- Reaches out over a drone's propeller and holds the three posts of its guard rim.
- Datum: the rotor's axis, x outward along the arm, z from the top of the motor plate on which this part lies.
- Motor plate: M3 bolts at (41, ±9) and (58, 0). A tube clamp ends at x = 30.5; the arm tube's end, 5.5 above the plate, reaches x = 36.
- Posts: 6 mm round, M3 threads, hanging from z = 0 at radius 252, at 0° and ±33.5°.
- Blades: they turn about 34 below, out to radius 203.
- Load: a wall pushes the rim inward with 11 N, 54 below z = 0. The blade must stay clear.
- Every gram hangs at the arm's tip.
- Outdoors; 240 a year.

The push acts 54 below, so it bends the spokes down with 0.6 N m. Stiffness decides, not strength.

One fan carries all three spokes, so a single web with three bolts holds them and no spoke can turn on its own. It is routed from 3 mm 7075-T6. Each spoke is 8 wide with a groove 6 wide and 2.4 deep from below, which leaves a channel with a 0.6 floor and 1 mm flanges: I = 7.85 mm⁴, EI = 0.56 N m². Three spokes about 220 long then sink 8 to 9 mm. A flat strip of equal weight, 1.2 thick, has a seventh of that stiffness and would reach the blade.

The grooves stop 3.5 short of each post's centre, so the screw clamps solid metal. A pocket of the same depth lightens the web between its bolts. Radii of 9 ease the crotches between spokes.

CAD program (build123d, mm):

```python
"""Guard spoke. The three spokes of a guard, cut as one fan whose web is bolted flat on the motor plate; the origin is the point that they fan from."""

from math import atan2, cos, degrees, hypot, radians, sin, tan
from build123d import *

BAY_ROUND = 3.5
M3_CLEAR = 3.2
SCREW_PAD_D = 7
MOTOR_X = 350
GUARD_R = 252
POST_ANGLE = 33.5
STRIP_W = 8
FAN_X = 386
SPOKE_T = 3
SPOKE_TIP = 5
SPOKE_GROOVE, SPOKE_GROOVE_DEPTH, SPOKE_ROOTS = 6, 2.4, (13, 26, 13)  # a groove under each spoke, and where it starts
FAN_POCKET_X, FAN_POCKET = 393, (22, 10)  # under the web, between its bolts
FAN_HEEL, FAN_HALF, FAN_CROTCH = 381, 17, 9
FAN_BOLTS = [(391, -9), (391, 9), (408, 0)]  # 8 or more from every edge


def polar(r, angle):
    return r * cos(radians(angle)), r * sin(radians(angle))


GUARD_POSTS = [(MOTOR_X + polar(GUARD_R, a)[0], polar(GUARD_R, a)[1]) for a in (-POST_ANGLE, 0, POST_ANGLE)]
SPOKE_ANGLES = [degrees(atan2(y, x - FAN_X)) for x, y in GUARD_POSTS]


def spoke_relief():
    """Makes each spoke a channel, open below and solid at its post, and lightens the web"""
    with BuildSketch() as relief:
        for (x, y), angle, root in zip(GUARD_POSTS, SPOKE_ANGLES, SPOKE_ROOTS):
            with Locations(Rot(0, 0, angle) * Pos(root, 0)):
                SlotOverall(hypot(x - FAN_X, y) - SCREW_PAD_D / 2 - root, SPOKE_GROOVE, align=(Align.MIN, Align.CENTER))
        with Locations((FAN_POCKET_X - FAN_X, 0)):
            RectangleRounded(*FAN_POCKET, BAY_ROUND)
    return relief.sketch


heel, shoulder = FAN_HEEL - FAN_X, FAN_HALF / tan(radians(SPOKE_ANGLES[-1]))
with BuildPart() as fan:
    with BuildSketch() as outline:
        Polygon((heel, -FAN_HALF), (shoulder, -FAN_HALF), (0, 0), (shoulder, FAN_HALF), (heel, FAN_HALF), align=None)
        for (x, y), angle in zip(GUARD_POSTS, SPOKE_ANGLES):
            with Locations(Rot(0, 0, angle)):
                RectangleRounded(hypot(x - FAN_X, y) + SPOKE_TIP, STRIP_W, 3, align=(Align.MIN, Align.CENTER))
        fillet([v for v in outline.vertices() if STRIP_W < v.X < shoulder], FAN_CROTCH)
        fillet(outline.vertices().group_by(Axis.X)[0], 3)
        with Locations([(x - FAN_X, y) for x, y in GUARD_POSTS + FAN_BOLTS]):
            Circle(M3_CLEAR / 2, mode=Mode.SUBTRACT)
    extrude(amount=SPOKE_T)
    extrude(spoke_relief(), SPOKE_GROOVE_DEPTH, mode=Mode.SUBTRACT)

result = fan.part
```
